- Seals a bolted steel hatch cover on the sloping nose of a vehicle that works in spray.
- Datum: the cover's centre; x down-slope, y to the left. The cover is 197 x 504 mm.
- The opening beneath runs from x -68.5 to 53.5 and y -182 to 182.
- Nine M6 screws: x -84.5 and 84.5 at y -236, -118, 118 and 236; one at (0, 236). Each passes a loose washer 12 mm across.
- Four M10 bolts: (-57.5, -236), (30.5, -236), (-84.5, 10), (84.5, 30). Their washers are 18 mm across.
- All washers lie between cover and hull, are 1.6 mm thick and set the gap.
- A cable gland passes at (-16.5, 210) through a 24 mm hole in the hull.
- The cover is only 4 mm thick and must not bow between screws.
- Needed: 60 a year.

The washers fix the gap at 1.6 mm, so the seal only has to be thicker than that and soft. I use closed-cell EPDM foam, 2.4 mm thick, squeezed by a third. At about 0.08 MPa over some 52,000 mm2 it pushes back with 4.2 kN, or 320 N for each of the 13 fasteners, which suits a thin cover. Solid rubber squeezed as far would press much harder.

The outline follows the cover, with 8 mm corners, and the window follows the opening. The screw holes are 12.4 and 18.4 mm, so each washer drops in with 0.2 mm all round and takes all of the clamping force but the foam's 320 N. The narrowest strip, outside the two middle M10 washers, is 4.8 mm. A 24 mm hole matches the hull's for the gland.

The sheet is laser cut; a cutting die isn't worth its price for 60 a year.

CAD program (OpenSCAD, mm):

```openscad
// Hatch gasket. The origin lies on the hull's face, 128.5 mm up-slope of the cover's centre; z points out of the hull.

$fn = 96;

WASHER_6 = [6.4, 12, 1.6];  // ISO 7089
HATCH_U = [30, 227];
HATCH_Y = 252;
HATCH_OPENING = [[60, 182], [-182, 182]];
GASKET_T = 2.4;  // closed-cell EPDM, 0.08 MPa as fitted; washers in its holes take the screws' force
WINCH_WASHER = [10.5, 18, 1.6];  // ISO 7092
HATCH_SCREW_U = [44, 213];
HATCH_SCREW_PITCH = 118;
WINCH_BOLT_U = [71, 159];
WINCH_BOLT_Y = 2 * HATCH_SCREW_PITCH;
WINCH_PAD_Y = [10, 30];
WINCH_GLAND_AT = [112, 210];

HATCH_SCREWS = [
    for (u = HATCH_SCREW_U, k = [-2, -1, 1, 2]) [u, k * HATCH_SCREW_PITCH],
    [(HATCH_SCREW_U[0] + HATCH_SCREW_U[1]) / 2, WINCH_BOLT_Y]
];
WINCH_PADS = [for (i = [0, 1]) [HATCH_SCREW_U[i], WINCH_PAD_Y[i]]];
WINCH_BOLTS = [
    for (u = WINCH_BOLT_U) [u, -WINCH_BOLT_Y],
    for (pad = WINCH_PADS) pad
];

module holes(diameter, places) {
    for (place = places)
        translate(place)
            circle(d = diameter);
}

module panel(xs, ys, radius) {
    offset(r = radius)
        offset(delta = -radius)
            translate([xs[0], ys[0]])
                square([xs[1] - xs[0], ys[1] - ys[0]]);
}

module hatch_plate(screw_d, bolt_d, gland_d) {
    difference() {
        panel(HATCH_U, [-HATCH_Y, HATCH_Y], 8);
        holes(screw_d, HATCH_SCREWS);
        holes(bolt_d, WINCH_BOLTS);
        holes(gland_d, [WINCH_GLAND_AT]);
    }
}

linear_extrude(height = GASKET_T)
    difference() {
        hatch_plate(WASHER_6[1] + 0.4, WINCH_WASHER[1] + 0.4, 24);
        panel(HATCH_OPENING[0], HATCH_OPENING[1], 12);
    }
```
